- Outer half of the cover on a robot waitress's left arm, bent at the elbow to hold a tray. Visible; painted. 200 a year.
- Datum: the arm's middle plane, x outward; y rearward from the shoulder axis; z from the floor.
- Inner half meets it at x 0, by bonding.
- Inside: a 20 mm square steel core. It runs down at y 0 from z 1136 to 910, bends forward at a 60 mm radius, then rises at 28° to pass y −215 at z 924. It carries all tray load.
- Round plugs stand on the core and show outside: 44 diameter at y 0, z 1112; 62 at y −12, z 872.
- The hand's cover begins at y −215.3.
- The tray's underside is at z 963, ahead of y −120. Under it, ahead of y −160, lies the palm, a steel plate 52 wide with its underside at z 959. A tray peg of 16 diameter reaches down through the palm to z 953 at y −190.
- Loads: knocks only.

With the core taking the tray, this shell only has to look like an arm and survive knocks. I form it from ABS sheet to a 3 mm wall: 200 a year don't pay for a steel mould, and this needs a one-sided tool.

The parting lies in the arm's middle plane, so the whole bent arm draws off sideways. It is at most 35 deep and about 90 across the upper arm, a shallow draw. The walls lean 2.5° at the parting, and the lean fades over 20 mm of depth.

The upper arm tapers gently to the elbow, and the forearm slims to 52 high where it is cut off at y −215. Its top there is at z 950, 9 below the palm, and it passes the tray peg with about as much to spare.

After forming, the edge is trimmed 0.08 short of the middle plane, and two holes of 44.3 and 62.3 are routed for the plugs.

The part in CadQuery (millimetres):

```python
"""Left arm outer."""

import math
import cadquery as cq

SEAM = 0.08  # each half stops this short of its parting
DRAFT, DRAFT_DEEP = 2.5, 20  # degrees at the parting, fading over this depth
ARM_WALL = 3
ARM_ROWS = [(9, 1161, -9, 1161, 5, 27), (22, 1158, -22, 1158, 12, 32), (33, 1150, -33, 1150, 21, 34), (41, 1136, -41, 1136, 28, 34), (45, 1112, -45, 1112, 33, 34), (45, 1060, -45, 1060, 35, 34),
            (43, 985, -42, 985, 33, 34), (42, 925, -41, 932, 32, 34), (40, 878, -42, 917, 32, 35), (25, 842, -47, 908, 33, 36), (-8, 825, -54, 904, 34, 37), (-48, 825, -64, 903, 35, 37),
            (-98, 839, -102, 911, 33, 34), (-158, 868, -160, 931, 29, 30), (-215, 898, -215, 950, 26, 26), (-245, 912, -245, 960, 25, 25)]
ARM_FULLNESS, WRIST_Y = 2.5, -215
SHOULDER_CAP, ELBOW_CAP = (0, 1112, 44, 33, 38), (-12, 872, 62, 35, 42)  # y, z, diameter, rim and crown from the arm's middle
CAP_PLAY = 0.3


def even(rows, count):
    """Rows at even steps on curves that pass through the given ones and never overshoot them."""
    steps = [math.dist(a, b) for a, b in zip(rows, rows[1:])]
    rates = [[(v - u) / h for u, v in zip(a, b)] for a, b, h in zip(rows, rows[1:], steps)]
    slopes = [rates[0], *([2 * p * q / (p + q) if p * q > 0 else 0 for p, q in zip(a, b)] for a, b in zip(rates, rates[1:])), rates[-1]]
    out = []
    for i in range(count):
        s, k = i * sum(steps) / (count - 1), 0
        while k < len(steps) - 1 and s > steps[k]:
            s, k = s - steps[k], k + 1
        t, h = s / steps[k], steps[k]
        out.append([(1 + 2 * t) * (1 - t) ** 2 * a + t * (1 - t) ** 2 * h * p + t * t * (3 - 2 * t) * b + t * t * (t - 1) * h * q
                    for a, b, p, q in zip(rows[k], rows[k + 1], slopes[k], slopes[k + 1])])
    return out


def arch(a, b, rise, fullness=2, count=16):
    """Evenly spaced points on half a superellipse that stands on a and b, and rises by the vector rise."""
    fine = []
    for k in range(361):
        c, s = math.cos(k * math.pi / 360), math.sin(k * math.pi / 360)
        r = (abs(c) ** fullness + abs(s) ** fullness) ** (-1 / fullness)
        fine.append((r * c, r * s))
    half, high = (a - b).Length / 2, rise.Length
    run = [0]
    for p, q in zip(fine, fine[1:]):
        run.append(run[-1] + math.hypot(half * (q[0] - p[0]), high * (q[1] - p[1])))
    points = []
    for k in range(count + 1):
        s = run[-1] * k / count
        i = max(j for j in range(360) if run[j] <= s)
        u, v = (p + (q - p) * (s - run[i]) / (run[i + 1] - run[i]) for p, q in zip(fine[i], fine[i + 1]))
        points.append((a + b) / 2 + (a - b) / 2 * u + rise * v)
    return points


def half_body(arches, way, wall=0.0, draft=DRAFT, foot=8):
    """A smooth solid through the arches, which rise along way from a parting plane; it goes on for foot behind that plane. With wall: the room inside a shell that thick."""
    sections, last, lean = [], len(arches) - 1, math.tan(math.radians(draft))
    for i, ring in enumerate(arches):
        points, leans, across = [], [], (ring[0] - ring[-1]).normalized()
        square = across.cross(way)
        for j, p in enumerate(ring):
            along = arches[min(i + 1, last)][j] - arches[max(i - 1, 0)][j]
            about = way if j == 0 else -way if j == len(ring) - 1 else ring[j + 1] - ring[j - 1]
            inward = about.cross(along).normalized() * math.copysign(1, -square.dot(along))
            drafted = (inward - way * inward.dot(way)) * lean * DRAFT_DEEP * math.tanh((p - ring[0]).dot(way) / DRAFT_DEEP)
            points.append(p + inward * wall + drafted)
            leans.append(inward * lean)
        if i in (0, last):  # the ends are flat
            level = sum((q - ring[0]).dot(square) for q in points) / len(points)
            points = [q + square * (level - (q - ring[0]).dot(square)) for q in points]
            leans = [v - square * v.dot(square) for v in leans]
        step = (points[1] - points[0]).Length
        curve = cq.Edge.makeSpline(points, tangents=[(way + leans[0]) * step, -(way + leans[-1]) * step], parameters=list(range(len(points))), scale=False)
        corners = [points[-1], points[-1] - (way + across / 10) * foot, points[0] - (way - across / 10) * foot, points[0]]
        sections.append(cq.Wire.assembleEdges([curve, *(cq.Edge.makeLine(p, q) for p, q in zip(corners, corners[1:]))]))
    return cq.Workplane(obj=cq.Solid.makeLoft(sections))


def between(low, high):
    """A box from corner to corner."""
    return cq.Workplane("XY", origin=low).box(*(b - a for a, b in zip(low, high)), centered=False)


def arm_body(wall=0.0):
    """The outer half of an arm, solid."""
    rows = even(ARM_ROWS[:5], 9)[:-1] + even(ARM_ROWS[4:], 40)
    arches = [arch(cq.Vector(0, y0, z0), cq.Vector(0, y1, z1), cq.Vector(wide, 0, 0), ARM_FULLNESS, 12) for y0, z0, y1, z1, wide, _ in rows]
    return half_body(arches, cq.Vector(1, 0, 0), wall)


def make_left_arm_outer():
    half = (
        arm_body()
        .intersect(between((SEAM, WRIST_Y, 800), (60, 60, 1200)))
        .cut(arm_body(ARM_WALL))
    )
    for y, z, d, *_ in (SHOULDER_CAP, ELBOW_CAP):
        half = half.cut(cq.Workplane("YZ", origin=(0, y, z)).circle((d + CAP_PLAY) / 2).extrude(60, both=True))
    return half


result = make_left_arm_outer()
```
